Where the robot's nose meets each hull side there is an open seam, and the two 3 mm shells can stand proud of one another. I want something behind it that lines them up and hides the gap.

Measure y from the rear axle and z from the ground. The hull side ends at y = 1020 and the nose begins at 1021.5. Around the seam the outer skin is flat and upright, but runs inward at 32° to the robot's length, passing 267 mm from the centreline at y = 1020. The side must stay free to slide as it warms, and to come off for service. Inside nose and side alike a seal's ledge takes the room above z = 580, and the shell's floor lies near z = 500. Both ends of the seam line are alike, left and right: 200 a year.

The piece has to belong to one shell only, or the side could neither slide nor come off. I bond it inside the nose and let it reach behind the side as a sliding lap.

It is a plate 3 mm thick that lies 0.1 mm inside the shells' inner faces. It runs from y = 998 to 1042, so about 20 mm are bonded to the nose and 22 mm back the end of the side. In height it fills 502 to 579 mm, just clear of floor and ledge. With its lower edge at 515 mm it would leave the lowest 15 mm of the seam open above the floor.

Its ends lie square across the robot while the plate itself stands at 32°, so they are bevelled. Printing in PA12 powder makes them in one go, without a tool or a second cut, and the nylon is tough enough to flex when the side is pushed. The shape is symmetrical about its mid-height, so turned over it fits the other side.

A plain plate would line the shells up one way only. It would keep the side from sinking behind the nose, but not from standing out, and each millimetre that the side grows forward moves its slanted skin 0.5 mm out. So the tongue has a boss on its inner face at y = 1006 and z = 540.5, which is mid-height, 16 mm across and 14 mm deep with the plate, for a melted-in M6 insert 10 mm long. I ask the hull side's designer for a level slot of 6.6 x 12 mm in front of it, centred at y = 1009 on the slanted skin, which leaves nearly 7 mm to the side's end. An M6 x 16 screw with a nylon patch against shaking loose and an 18 mm washer, drawn up only snug, then holds the side in, lets it slide and comes out for service. Until the side has its slot, it can still stand out.

The part in FreeCAD (millimetres):

```python
"""Nose tongue."""

import FreeCAD as App
import Part
from FreeCAD import Vector


def rod(at, way, d, length):
    return Part.makeCylinder(d / 2, length, at, way)


WALL = 3
NOSE_SEAM = 1020
NOSE_Y = 1135

TONGUE_Z = (502, 579)  # clear of floor and ledge
SCREW_Y = 1009  # the middle of the side's slot, on the outer skin
BOSS_D, BOSS_DEEP, INSERT_D = 16, 14, 7  # the depth includes the plate; the M6 insert is melted in from outside
seam = NOSE_SEAM

start, end = Vector(308, 955, 0), Vector(195, NOSE_Y, 0)
ahead = (end - start).normalize()  # along the slanted skin
out = Vector(ahead.y, -ahead.x, 0)
mouth = start + ahead * ((SCREW_Y - start.y) / ahead.y) - out * (WALL + 0.1) + Vector(0, 0, sum(TONGUE_Z) / 2)


def skin(y, inset):
    """The point at y on the slanted skin, drawn in by inset, at the tongue's underside."""
    x = start.x + (y - start.y) * ahead.x / ahead.y - inset / out.x
    return Vector(x, y, TONGUE_Z[0])


corners = [
    skin(seam - 22, WALL + 0.1),
    skin(seam + 22, WALL + 0.1),
    skin(seam + 22, 2 * WALL + 0.1),
    skin(seam - 22, 2 * WALL + 0.1),
]
plate = Part.Face(Part.makePolygon(corners + corners[:1])).extrude(Vector(0, 0, TONGUE_Z[1] - TONGUE_Z[0]))

p = plate.fuse(rod(mouth - out, -out, BOSS_D, BOSS_DEEP - 1))  # the boss starts within the plate
p = p.cut(rod(mouth + out, -out, INSERT_D, BOSS_DEEP + 2))

result = p.removeSplitter()
Part.show(result)
```
